This flange tops the welded column of a handling arm and takes the arm's turning unit, which pulls on it with up to 9.2 kNm of overturning from any direction. From above comes a 330 mm flange with six M16 screws on a 290 mm circle, the first at −13°, reaching 20 mm below the joint, one 8 mm locating pin at 77° on the same circle, and a central neck of 185.9 mm diameter that stands 8 mm below the joint and must be centred. Below, it is welded to a 219 x 5 mm tube and to six radial ribs at 30° and every 60° on, which reach out to 140 mm radius; 60 a year, indoors.

The joint must stay flat and square to the column after welding, so I laser-cut the blank from S355 plate and leave the face, the bore and all holes until the column is welded.

The flange is 330 mm across, like its mate, and 20 mm thick. The screws go into threads in the flange itself, because nuts would be awkward among the ribs; 20 mm gives an M16 thread 1.25 diameters of hold. The most loaded screw pulls 4 × 9.2 / (6 × 0.29) = 21 kN. It sits 35.5 mm outside the tube, and over its 115 mm share of the tube's rim that bends the plate to about 98 MPa, without counting the ribs.

The 186 mm bore centres the neck with 0.1 mm of play. It also leaves an 11.5 mm ledge inside the tube.

CAD program (CadQuery, mm):

```python
"""Column flange. Its welded underside is z = 0, and the joint is its top face, z = 20."""

import math
import cadquery as cq

PIN_D = 8  # ISO 8752 spring pins, which place and clock the flanges
BIG_FLANGE_T = 20
COLUMN_FLANGE_D = 330
COLUMN_CIRCLE = 290
COLUMN_TURN = -13
BOLTS = 6
BIG_NECK = 186


def ring(circle, count, start=0):
    return [(circle / 2 * math.cos(math.radians(start + 360 * k / count)), circle / 2 * math.sin(math.radians(start + 360 * k / count))) for k in range(count)]


def spokes(radius, *turns):
    return [(radius * math.cos(math.radians(turn)), radius * math.sin(math.radians(turn))) for turn in turns]


COLUMN_BOLTS = ring(COLUMN_CIRCLE, BOLTS, COLUMN_TURN)
COLUMN_PINS = spokes(COLUMN_CIRCLE / 2, COLUMN_TURN + 90)


def round_flange(d, t, bore, *patterns):
    flange = cq.Workplane("XY").circle(d / 2).circle(bore / 2)
    for places, hole in patterns:
        flange = flange.pushPoints(places).circle(hole / 2)
    return flange.extrude(t)


result = round_flange(COLUMN_FLANGE_D, BIG_FLANGE_T, BIG_NECK, (COLUMN_BOLTS, 16), (COLUMN_PINS, PIN_D))
```
